Inside the plastic head of a folding saw, one piece must join the blade's pivot, the lock's pin and the stop for the open blade. With the pin's centre as datum, x rearward along the head's slope and y up, a 3 mm spring pin at (0, 0) carries a lock lever 2.5 mm thick that pulls with 810 N, and a 5 mm screw at (-21.9, -14.8) carries the blade's heel, 1.2 mm thick and 16.5 mm in radius, which must turn without side play; the open blade's straight back lies along the line from (-15.4, -0.2) to (-32.4, 6.9) and presses near its front end with 570 N. The head's bosses stand 6.4 mm apart, its nose ends at x = -42, the lever's 9 mm wide cover begins at x = -18 and y = 4.3, and 100,000 pieces a year will work in sap and rain.

Pin, pivot and stop belong in one steel part, so that the large forces do not pass through plastic. I fold a channel from 1.5 mm DC01 strip, which is soft enough for an inside bend of 0.75 mm. Case hardening then gives the stop its surface, and a black coating protects it.

The inside width is 3.3 mm, which leaves the 2.5 mm lever 0.4 mm a side. The thinner blade would wobble there, so two beads in each flange, above and below the pivot, reach in to 0.05 mm from it. Their 45-degree slopes lead the blade in. That still leaves 0.1 mm of side play in all, which the lock nut on the pivot screw takes up: it is tightened until the flanges close and the beads just drag on the heel.

The web's front edge carries a land cut to the angle of the blade's back. Contact there is about 2 mm², so 570 N gives 280 MPa. At the pin, 810 N on two flanges is 810/(2 x 3 x 1.5) = 90 MPa. Both holes are made after folding, to line up. Slots relieve the ends of the bends.

CAD program (CadQuery, mm):

```python
"""Liner."""

import cadquery as cq

BLADE_T = 1.2
PIVOT_HOLE = 5.1
BACK = [(-5.5, -15), (12, -20.9), (55, -30), (115, -34.8), (176, -30.7), (216, -22.2), (242.5, -12.6)]
SWING = 160
HEAD_SLOPE = 24
PIN, PIN_D = (14, 22.4), 3
LINER_TOP, LINER_ENDS = 7.6, (-41.6, -19)
LINER_T, LINER_GAP, LINER_BEND = 1.5, 3.3, 0.75
WEB_FRONT, STOP_W = -32, 1.8  # the open blade's back lies on a land under the web's front edge
RELIEF_W, RELIEF_DEPTH = 1.6, 3.1  # at the end of the bends
FLANGE = [(-19, 3, 0.75), (7.5, 4.1, 3.8), (-12.8, -25.3, 4), (-31.7, -25.3, 4)]  # its top edge stops the lever when the blade is out
BEAD_L, BEAD_W, BEAD_PITCH, HEEL_PLAY = 16, 2, 13, 0.05  # two beads in each flange bear on the heel
LEVER = cq.Location((*PIN, 0), (0, 0, 1), HEAD_SLOPE)
LINER_HALF, BEND_START, BEAD_H = LINER_GAP / 2 + LINER_T, LINER_TOP - LINER_T - LINER_BEND, (LINER_GAP - BLADE_T) / 2 - HEEL_PLAY
LINER_PIVOT = LEVER.inverse.toTuple()[0][:2]


def at(place, x, y):
    return (place * cq.Location((x, y, 0))).toTuple()[0][:2]


def rounded(rows, z, thickness):
    """A plate from rows of x, y and corner radius."""
    plate = cq.Workplane("XY", origin=(0, 0, z)).polyline([r[:2] for r in rows]).close().extrude(thickness)
    for x, y, radius in rows:
        if radius:
            corner = cq.selectors.NearestToPointSelector((x, y, z + thickness / 2))
            plate = plate.edges("|Z").edges(corner).fillet(radius)
    return plate


def flange():
    """One side of the liner, below its bend; ahead of the web it runs on to the nose's tip."""
    foot, prong = LINER_TOP - RELIEF_DEPTH, WEB_FRONT - RELIEF_W
    rows = [(LINER_ENDS[1], BEND_START, 0), *FLANGE, (LINER_ENDS[0], LINER_TOP, 0.75), (prong, LINER_TOP, 0.75),
            (prong, foot, 0.75), (WEB_FRONT, foot, 0.75), (WEB_FRONT, BEND_START, 0)]
    return rounded(rows, -LINER_HALF, LINER_T)


def beads():
    x, y = LINER_PIVOT
    return [(x, y + side * BEAD_PITCH / 2) for side in (-1, 1)]


def open_back():
    """The straight of the open blade's back, in the liner's coordinates."""
    swung = LEVER.inverse * cq.Location((0, 0, 0), (0, 0, 1), -SWING)
    return [at(swung, *p) for p in BACK[:2]]


def web():
    """The liner's back, with the bends into both flanges."""
    length = LINER_ENDS[1] - WEB_FRONT
    plane = cq.Workplane("YZ", origin=(WEB_FRONT, 0, 0))
    outside = plane.rect(2 * LINER_TOP, 2 * LINER_HALF).extrude(length).edges("|X").fillet(LINER_BEND + LINER_T)
    inside = plane.rect(2 * (LINER_TOP - LINER_T), LINER_GAP).extrude(length).edges("|X").fillet(LINER_BEND)
    above = (
        cq.Workplane("YZ", origin=(WEB_FRONT, BEND_START, 0))
        .rect(LINER_TOP, 4 * LINER_HALF, centered=(False, True))
        .extrude(length)
    )
    return outside.cut(inside).intersect(above)


# each bead is pressed in from the outside
bead = (
    cq.Workplane("XY")
    .pushPoints(beads())
    .slot2D(BEAD_L + 2 * BEAD_H, BEAD_W + 2 * BEAD_H)
    .extrude(BEAD_H, taper=45)
)
side = (
    flange()
    .union(bead.translate((0, 0, -LINER_GAP / 2)))
    .cut(bead.translate((0, 0, -LINER_HALF)))
)
for centre, d in ((LINER_PIVOT, PIVOT_HOLE), ((0, 0), PIN_D)):
    side = side.cut(cq.Workplane("XY").center(*centre).circle(d / 2).extrude(-2 * LINER_HALF))

stop = cq.Workplane("XY").polyline([*open_back(), LINER_PIVOT]).close().extrude(STOP_W / 2, both=True)

result = side.union(side.mirror("XY")).union(web()).cut(stop)
```
